On a walking robot, one part must centre the arm's turntable bearing and hold the display in front of it. The bearing's outer ring is 62 mm across; a separate ring below supports it and another clamps it from above, both 80 mm across, so only side loads of about 7 N arrive here. Four M3 screws pass at 45° on a 71 mm circle round the bearing's axis. The display faces forward, tipped 15° up toward people standing. Its lit block is 40 × 20 mm, the module behind is 53 × 22 mm, and its M2.5 threads lie ±23.5 mm across and ±7.8 mm along the slope. The body's top plate is 29.7 mm below this part's underside. Near the panel's lower edge, screw heads up to 1.7 mm high stand on that plate: two of 5.7 mm across, 57.5 mm ahead of the axis and 9 mm to each side, and two of 4 mm across, 59.6 mm ahead and 33.1 mm to each side. Dry rooms; 600 are made yearly.

Bearing seat and display panel come from one piece of 1.9 mm 5052-H32 with a single fold, which saves a joint between them.

The bearing needs a slip fit, and laser cutting does not hold hundredths of a millimetre on a 62 mm hole. The blank is therefore cut with a small bore, folded, and then milled to 62.02 mm. Round the bore the outline follows the 80 mm rings; the screw holes keep 2.8 mm of metal both inside and outside.

The front is 72 mm wide and folds down 55.5 mm ahead of the axis. The panel is 31.5 mm long and leans 15°, so its lower edge ends about 0.7 mm above the body's plate. Its window is 40.5 × 20.5 mm, 0.25 mm clear of the lit block on each side, and the module sits behind the panel, on screws from the front. The window's upper edge lies only 2.3 mm from the end of the fold's curve and the upper two screw holes 3.4 mm, where 5.7 mm (twice the sheet plus the inside radius) is usual, so folding would pull them out of shape if they were cut in the blank. The blank therefore leaves out these two holes and keeps the top 4 mm of the window closed, so that its opening starts 6.3 mm from the curve. Both are milled after folding, in a second clamping with the panel level. The window takes a 1 mm cutter, whose corners of 0.5 mm radius stay 0.15 mm clear of the lit block. The program draws the finished part. The two slots and two round holes in the flat top, 5.1 mm from the curve, also fall short of the usual distance; nothing fits into them, so a slight pull does no harm and they are cut in the blank. The panel's lower corners are cut off at 45°, which keeps them clear of the outer screw heads on the body's plate.

The part in FreeCAD (millimetres):

```python
"""Deck. Its bore centres the turntable bearing; its sloping front is the display's panel."""

import math
import FreeCAD as App
import Part
from FreeCAD import Vector

PLATE = 1.9
M25_HOLE = 2.7
M3_HOLE = 3.4
POST_R = 35.5
BEARING_D = 62
DECK_BORE = BEARING_D + 0.02  # a slip fit, which centres the outer ring
RING_D = 80
DECK_W, DECK_FRONT, PANEL_L, PANEL_LEAN = 72, 55.5, 31.5, 15
MATRIX = (40, 20)
MATRIX_DOWN = 15.5
WINDOW_R = 0.5  # left by a 1 mm cutter
MATRIX_HOLES = [(x, y) for x in (-23.5, 23.5) for y in (-7.8, 7.8)]


def polar(r, degrees, about=(0, 0)):
    return about[0] + r * math.cos(math.radians(degrees)), about[1] + r * math.sin(math.radians(degrees))


def folded():
    """The deck's folded strip, with an inner bend radius of one plate thickness."""
    chin = polar(PANEL_L, -90 - PANEL_LEAN, (-DECK_FRONT, PLATE))
    turn = 90 - PANEL_LEAN
    bend = (-DECK_FRONT + 2 * PLATE * math.tan(math.radians(turn / 2)), -PLATE)

    def at(p):
        return Vector(-DECK_W / 2, p[0], p[1])

    outer = [at(polar(2 * PLATE, 90 + a, bend)) for a in (0, turn / 2, turn)]
    inner = [at(polar(PLATE, 90 + a, bend)) for a in (turn, turn / 2, 0)]
    chin_inner = polar(PLATE, -PANEL_LEAN, chin)
    section = Part.Wire([
        Part.LineSegment(at((0, PLATE)), outer[0]).toShape(),
        Part.Arc(*outer).toShape(),
        Part.LineSegment(outer[2], at(chin)).toShape(),
        Part.LineSegment(at(chin), at(chin_inner)).toShape(),
        Part.LineSegment(at(chin_inner), inner[0]).toShape(),
        Part.Arc(*inner).toShape(),
        Part.LineSegment(inner[2], at((0, 0))).toShape(),
        Part.LineSegment(at((0, 0)), at((0, PLATE))).toShape(),
    ])
    return Part.Face(section).extrude(Vector(DECK_W, 0, 0))


def slot(x, y, length, width):
    """A cutter for a slot along X, through the plate."""
    r = width / 2
    left, right = x - length / 2 + r, x + length / 2 - r
    a, b = Vector(left, y - r, 0), Vector(right, y - r, 0)
    c, d = Vector(right, y + r, 0), Vector(left, y + r, 0)
    wire = Part.Wire([
        Part.LineSegment(a, b).toShape(),
        Part.Arc(b, Vector(right + r, y, 0), c).toShape(),
        Part.LineSegment(c, d).toShape(),
        Part.Arc(d, Vector(left - r, y, 0), a).toShape(),
    ])
    return Part.Face(wire).extrude(Vector(0, 0, PLATE))


POSTS = [polar(POST_R, 45 + 90 * k) for k in range(4)]
PANEL = App.Placement(Vector(0, -DECK_FRONT, PLATE), App.Rotation(Vector(1, 0, 0), 90 - PANEL_LEAN))
Z = Vector(0, 0, 1)

# The ring's seam is turned to the front, where the strip covers it
ring = Part.makeCylinder(RING_D / 2, PLATE).rotated(Vector(0, 0, 0), Z, -90)
deck = folded().fuse(ring).removeSplitter()

cutters = [Part.makeCylinder(DECK_BORE / 2, PLATE)]
cutters += [Part.makeCylinder(M3_HOLE / 2, PLATE, Vector(x, y, 0)) for x, y in POSTS]
cutters += [slot(x, 10 - DECK_FRONT, 18, 4) for x in (-14, 14)]
cutters += [Part.makeCylinder(2, PLATE, Vector(x, 10 - DECK_FRONT, 0)) for x in (-31, 31)]
deck = deck.cut(cutters)

# The window's top 4 mm and the upper two holes are too near the fold for the blank, and are milled after folding
window_w, window_h = MATRIX[0] + 0.5, MATRIX[1] + 0.5
window = Part.makeBox(window_w, window_h, PLATE, Vector(-window_w / 2, -MATRIX_DOWN - window_h / 2, -PLATE))
window = window.makeFillet(WINDOW_R, [e for e in window.Edges if abs(e.Length - PLATE) < 1e-6])
cutters = [window]
cutters += [Part.makeCylinder(M25_HOLE / 2, PLATE, Vector(x, y - MATRIX_DOWN, -PLATE)) for x, y in MATRIX_HOLES]
corner = Part.makeBox(11, 11, PLATE, Vector(-5.5, -5.5, -PLATE)).rotated(Vector(0, 0, 0), Z, 45)
cutters += [corner.translated(Vector(x, -PANEL_L, 0)) for x in (-DECK_W / 2, DECK_W / 2)]
deck = deck.cut([c.transformed(PANEL.toMatrix()) for c in cutters])

result = deck
Part.show(result)
```
